This part takes a servo's torque, moves one finger of a gripper and drives the opposite crank. Datum: the servo's axis and the linkage's mid-plane.

The servo's horn is 16 mm across, with its face 8 mm below the mid-plane. It has a centre recess of 5.5 x 1.5 mm over its own screw, and four 1.6 mm holes, 3 mm deep, on a 12 mm circle. Around it, the frame has a 16.6 mm hole and a top face at -6 mm.

The mating gear is 20 mm away: module 1, 20 teeth to the circle, 25° pressure angle, teeth from -5.6 to +3.2 mm. The finger's 4 mm pin is 45 mm from the axis, between ears 6 mm apart. The swing is 69°, of which the last 2.4° take up play after the gripper's pads touch. At its closed end, 13 mm out, the frame's wall comes within 1.4 mm of the line between the two axes, on the inner side.

Stall torque is 0.52 N m. Make 300 a year.

Gear, hub and arm are one resin print, built with the gear's axis upright so that no supports touch the flanks. The eye and the horn's holes are drilled afterwards.

A 16 mm spigot reaches down to the horn. Its 5.4 mm pilot centres the gear in the recess, and a bonded 1.6 mm dowel takes the torque, 0.52 / 0.006 = 87 N. The three sunk M2 screws then only hold it down. A central hole reaches the horn's own screw.

The gear has 16 teeth. The seven that come into mesh reach down to -5.6 mm, to use the mating gear's full face. A sunk triangle marks the timing.

The arm bows outward, because a straight one 7.8 mm wide would reach 3.9 mm past the line and hit the wall. At 7 mm thick, its section modulus is 7 · 7.8² / 6 = 71 mm³, so the full torque alone gives about 7 MPa. The eye thins to 5.4 mm, for 0.3 mm of play at each ear.

The part in CadQuery (millimetres):

```python
"""Drive crank."""

from math import acos, atan2, cos, degrees, dist, pi, radians, sin, sqrt, tan
import cadquery as cq

GEAR_MODULE, GEAR_TEETH = 1, 20
PRESSURE_ANGLE = 25  # stout roots for printed teeth
PITCH_R = GEAR_MODULE * GEAR_TEETH / 2
CRANK_LENGTH = 45
LEVEL = 34  # from the servo's back to the linkage's middle plane, which is z = 0 here
DEPTH = 16  # fingers and links
EYE_R = 5.5
EDGE_R = 1  # rounding of the printed edges
SIDE_PLAY = 0.3  # on each side of a tongue in its fork
PIN_BORE = 4.1  # a bond line of 0.05 in the cheeks, and 0.1 of play in the tongue
LEAD_IN = 0.3
SERVO_H = 23
HORN_D, HORN_H, HORN_CIRCLE = 16, 3, 12
HORN_RECESS_D = 5.5
HORN_TOP = SERVO_H + HORN_H
SCREW_HOLE, HEAD_HOLE = 2.1, 4.1  # drilled in the pivots' jigs: the gears' centres come within 0.15, and the teeth run free to 0.2
CRADLE_FLOOR = 5
CRADLE_TOP = SERVO_H + CRADLE_FLOOR
BACKLASH = 0.1  # off each gear's teeth
TIP_R, ROOT_R = PITCH_R + GEAR_MODULE, PITCH_R - 1.25 * GEAR_MODULE
TOOTH_STEP = 360 / GEAR_TEETH
HUB_R, TOOTH_LAND_R = 8.7, 9  # the drive gear's hub, and where the teeth's bevel begins
MARK_ANGLE = 148.5  # the drive gear's marked tooth; the follower's marked gap meets it
MARK_AT, MARK_R, MARK_DEPTH = 6.6, 1.7, 0.8
DRIVE_TEETH, DRIVE_BEFORE_MARK = 16, 7
WORKING_TEETH, WORKING_BEFORE_MARK = 7, 2  # the drive gear's teeth that come into mesh
WORKING_LOW = CRADLE_TOP + 0.4 - LEVEL  # they and the follower's teeth reach down to the cradle, for a wider face
TOOTH_BEVEL = 2.2
ARM_T, ARM_W = 7, 7.8
GEAR_LOW = -ARM_T / 2
BOW_X, BOW_Y, BOW_R = 12, -10.8, 86  # crown and radius of the arm's outer edge
ARM_ROOT_R, ARM_HEEL_X, ARM_HEEL_R = 6, 5, 12
ARM_STEP_X, ARM_RAMP = 36.6, 3.5
NECK_R = 4
EAR_GAP = 6
CRANK_EYE_T = EAR_GAP - 2 * SIDE_PLAY
HUB_HOLE = 6.6
HUB_FACE = HORN_TOP - LEVEL
HUB_SCREW_ANGLES = [-MARK_ANGLE + 90 * k for k in (1, 2, 3)]
HUB_SCREW_SEAT = 1.3  # above the middle plane; the screws go 2.7 into a horn that takes 3 at most
PILOT_D, PILOT_L, PILOT_HOLE, PILOT_WEB = HORN_RECESS_D - 0.1, 1.3, 3.2, 3  # centres the gear in the horn's recess
DOWEL_L = 8
DOWEL_OUT = 2.7
DOWEL_HOLE = 1.65


def turned(point, angle, origin=(0, 0)):
    c, s = cos(radians(angle)), sin(radians(angle))
    return origin[0] + point[0] * c - point[1] * s, origin[1] + point[0] * s + point[1] * c


def heading(start, end):
    return degrees(atan2(end[1] - start[1], end[0] - start[0]))


HUB_SCREWS = [turned((HORN_CIRCLE / 2, 0), a) for a in HUB_SCREW_ANGLES]
DOWEL_AT = turned((HORN_CIRCLE / 2, 0), -MARK_ANGLE)


def near(point):
    """Selects a sketch's corner nearest to the point."""
    return cq.selectors.NearestToPointSelector((*point, 0))


def slab(outline, low, high, edge=EDGE_R):
    """An outline extruded between two heights, with rounded edges."""
    return (
        cq.Workplane("XY", origin=(0, 0, low))
        .placeSketch(outline)
        .extrude(high - low)
        .faces("|Z")
        .edges()
        .fillet(edge)
    )


def pin_bore(d, low, high):
    """A bore along Z, with a lead-in at both mouths."""
    r, c = d / 2, LEAD_IN
    return (
        cq.Workplane("XZ")
        .polyline([(0, low), (r + c, low), (r, low + c), (r, high - c), (r + c, high), (0, high)])
        .close()
        .revolve(360, (0, 0, 0), (0, 1, 0))
    )


def teeth(count, first, low, top):
    """A sector of so many involute teeth from the angle first on; it begins and ends in the middle of a round root."""
    base_r = PITCH_R * cos(radians(PRESSURE_ANGLE))
    involute = lambda r: tan(acos(base_r / r)) - acos(base_r / r)
    half = lambda r: degrees((pi * GEAR_MODULE / 2 - BACKLASH) / (2 * PITCH_R) + involute(PITCH_R) - involute(r))
    flank = [turned((r, 0), half(r)) for r in (base_r + (TIP_R - base_r) * (k / 5) ** 2 for k in range(6))]
    root = turned((ROOT_R, 0), TOOTH_STEP / 2)
    bend = cq.Edge.makeTangentArc(
        cq.Vector(root[0], root[1], 0), cq.Vector(root[1], -root[0], 0), cq.Vector(flank[0][0], flank[0][1], 0)
    ).positionAt(0.5)
    last = first + (count - 1) * TOOTH_STEP

    sector = (
        cq.Workplane("XY", origin=(0, 0, low))
        .moveTo(0, 0)
        .lineTo(*turned((root[0], -root[1]), first))
        .threePointArc(turned((bend.x, -bend.y), first), turned((flank[0][0], -flank[0][1]), first))
    )
    for k in range(count):
        angle = first + k * TOOTH_STEP
        rise = [turned((x, -y), angle) for x, y in flank]
        fall = [turned(p, angle) for p in reversed(flank)]
        if k > 0:
            sector = sector.threePointArc(turned((ROOT_R, 0), angle - TOOTH_STEP / 2), rise[0])
        sector = (
            sector.spline(rise[1:], includeCurrent=True)
            .threePointArc(turned((TIP_R, 0), angle), fall[0])
            .spline(fall[1:], includeCurrent=True)
        )
    return sector.threePointArc(turned((bend.x, bend.y), last), turned(root, last)).close().extrude(top - low)


def gear(count, first, low, top):
    """A sector of so many teeth from the angle first on; their upper ends are bevelled."""
    bevel = (
        cq.Workplane("XZ")
        .polyline([(TOOTH_LAND_R, top), (TOOTH_LAND_R + TOOTH_BEVEL, top - TOOTH_BEVEL), (TOOTH_LAND_R + TOOTH_BEVEL, top)])
        .close()
        .revolve(360, (0, 0, 0), (0, 1, 0))
        .rotate((0, 0, 0), (0, 0, 1), first - TOOTH_STEP)
    )
    return teeth(count, first, low, top).cut(bevel)


def crank_arm():
    """The bowed arm from the servo's axis to its eye on the finger's pin, which is thinner, to fit between the finger's ears."""
    centre, inner_r = (BOW_X, BOW_Y + BOW_R), BOW_R - ARM_W
    on = lambda r, x: (x, centre[1] - sqrt(r**2 - (x - BOW_X) ** 2))
    tangent = lambda p, side: turned((ARM_ROOT_R, 0), heading((0, 0), p) + side * degrees(acos(ARM_ROOT_R / dist((0, 0), p))))
    heel = on(BOW_R, ARM_HEEL_X)
    root = tangent(heel, -1)

    # The heel's rounding touches the straight edge from the root and the bow
    root_angle = heading((0, 0), root)
    across, along = turned(centre, -root_angle)
    inset = ARM_ROOT_R - ARM_HEEL_R
    heel_centre = turned((inset, along + sqrt((BOW_R - ARM_HEEL_R) ** 2 - (across - inset) ** 2)), root_angle)
    bow_angle = heading(centre, heel_centre)
    heel_start, heel_middle, heel_end = [
        turned((ARM_HEEL_R, 0), a, heel_centre) for a in (root_angle, (root_angle + bow_angle) / 2, bow_angle)
    ]

    outline = (
        cq.Sketch()
        .segment(root, heel_start)
        .arc(heel_start, heel_middle, heel_end)
        .arc(heel_end, on(BOW_R, BOW_X), on(BOW_R, CRANK_LENGTH))
        .segment(on(BOW_R, CRANK_LENGTH), on(inner_r, CRANK_LENGTH))
        .arc(on(inner_r, CRANK_LENGTH), on(inner_r, BOW_X), on(inner_r, 0))
        .segment(on(inner_r, 0), root)
        .assemble()
        .reset()
        .circle(ARM_ROOT_R)
        .push([(CRANK_LENGTH, 0)])
        .circle(EYE_R)
        .reset()
        .clean()
        .vertices(
            near(on(inner_r, ARM_ROOT_R)) + near(on(inner_r, CRANK_LENGTH - EYE_R)) + near(on(BOW_R, CRANK_LENGTH - 2))
        )
        .fillet(NECK_R)
        .reset()
    )
    slant = degrees(atan2(ARM_STEP_X - BOW_X, BOW_R))
    step = (
        cq.Workplane(
            cq.Plane(
                origin=(*on(BOW_R - ARM_W / 2, ARM_STEP_X), 0),
                xDir=(*turned((1, 0), slant), 0),
                normal=(*turned((0, -1), slant), 0),
            )
        )
        .polyline([(0, ARM_T / 2), (ARM_RAMP, 0), (0, -ARM_T / 2), (DEPTH, -ARM_T / 2), (DEPTH, ARM_T / 2)])
        .close()
        .extrude(DEPTH, both=True)
    )
    return (
        slab(outline, -ARM_T / 2, ARM_T / 2)
        .cut(step)
        .union(slab(outline, -CRANK_EYE_T / 2, CRANK_EYE_T / 2, LEAD_IN))
        .cut(pin_bore(PIN_BORE, -CRANK_EYE_T / 2, CRANK_EYE_T / 2).translate((CRANK_LENGTH, 0, 0)))
    )


def spigot(d, low):
    """A round boss under the gear, with a lead-in at its lower end."""
    return (
        cq.Workplane("XY", origin=(0, 0, low))
        .circle(d / 2)
        .extrude(GEAR_LOW - low)
        .faces("<Z")
        .edges()
        .chamfer(LEAD_IN)
    )


crank = (
    crank_arm()
    .mirror("XZ")
    .union(gear(DRIVE_TEETH, -MARK_ANGLE - DRIVE_BEFORE_MARK * TOOTH_STEP, GEAR_LOW, ARM_T / 2))
    .union(teeth(WORKING_TEETH, -MARK_ANGLE - WORKING_BEFORE_MARK * TOOTH_STEP, WORKING_LOW, GEAR_LOW))
    .union(cq.Workplane("XY").cylinder(ARM_T, HUB_R))
)

# Spigot through the cradle's floor, seated on the horn, with the pilot and the dowel's hole
crank = crank.union(spigot(HORN_D, HUB_FACE)).union(spigot(PILOT_D, HUB_FACE - PILOT_L))
crank = (
    crank.copyWorkplane(cq.Workplane(cq.Plane(origin=(*DOWEL_AT, HUB_FACE), xDir=(1, 0, 0), normal=(0, 0, -1))))
    .pushPoints([(0, 0)])
    .cskHole(DOWEL_HOLE, DOWEL_HOLE + 2 * LEAD_IN, 90, DOWEL_L - DOWEL_OUT)
)

# Screw holes and timing mark, from the top
crank = (
    crank.copyWorkplane(cq.Workplane("XY", origin=(0, 0, ARM_T / 2)))
    .pushPoints([(0, 0)])
    .cboreHole(PILOT_HOLE, HUB_HOLE, ARM_T / 2 - HUB_FACE - PILOT_WEB)
    .pushPoints(HUB_SCREWS)
    .cboreHole(SCREW_HOLE, HEAD_HOLE, ARM_T / 2 - HUB_SCREW_SEAT)
    .polarArray(MARK_AT, -MARK_ANGLE, 360, 1)
    .polygon(3, 2 * MARK_R)
    .cutBlind(-MARK_DEPTH)
)

result = crank
```
